- Closes the lower end of a gripper's air cylinder and stops its piston. 20,000 a year.
- Datum: underside, z up. A circlip in an 11 mm recess supports the underside.
- The recess ends at z = 1.2; above it the cylinder is 10 mm, with a short lead-in.
- Air enters from the side between z = 4.15 and 5.25, and must reach the piston's face even when the piston rests on the cap.
- The piston's flat face must stop at z = 6.7, within 0.04 mm, since this sets the fingers' closed angle.
- Loads: 47 N of air pressure at 0.6 MPa; 62 N from the piston, at about 40 mm/s, up to three times a second.
- Airtight, with a stock O-ring; -10 to 60 °C.

The piston lands here at every closing, so I want a tough plastic that is kinder to it than metal. Acetal also holds its size. I turn it from rod, as a mould's flash line across the seal groove could leak.

A flange, 10.9 mm across and 1.0 thick, sits in the recess on the circlip. Above it the plug is 9.9 mm, with an 8 x 1 O-ring in a groove 8.5 mm across; the 0.75 mm gap squeezes the cord by a quarter.

The plug ends at z = 3.8, under the air inlet. From there a cone rises to a 4 mm flat at 6.7 mm. It stops the piston in the middle and leaves the rest of its face open to the air. The flat carries 62 / 12.6 = 5 MPa. There is no softer bumper, so wear of this tip would slowly shift the closed angle.

The model, in OpenSCAD:

```openscad
// Cap.

$fn = 96;

cap_groove = [8.5, 1.3];
cap_flange_d = 10.9;
cap_flange_t = 1.0;
cap_d = 9.9;
cap_groove_z = 1.8;
cap_h = 3.8;
boss_d = 4.0;
boss_top = 6.7;  // the cap's acetal cone ends the closing stroke, and leaves the piston's face open to the air

// A round piece about z, from the [diameter, z] corners of its half section.
module round_piece(points) {
    rotate_extrude()
        polygon([for (p = points) [p[0] / 2, p[1]]]);
}

// Corners of a groove that starts at z in a face of diameter d, upward.
function groove(d, size, z) =
    [[d, z], [size[0], z], [size[0], z + size[1]], [d, z + size[1]]];

round_piece(concat(
    [[0, 0], [cap_flange_d, 0], [cap_flange_d, cap_flange_t], [cap_d, cap_flange_t]],
    groove(cap_d, cap_groove, cap_groove_z),
    [[cap_d, cap_h], [boss_d, boss_top], [0, boss_top]]
));
```
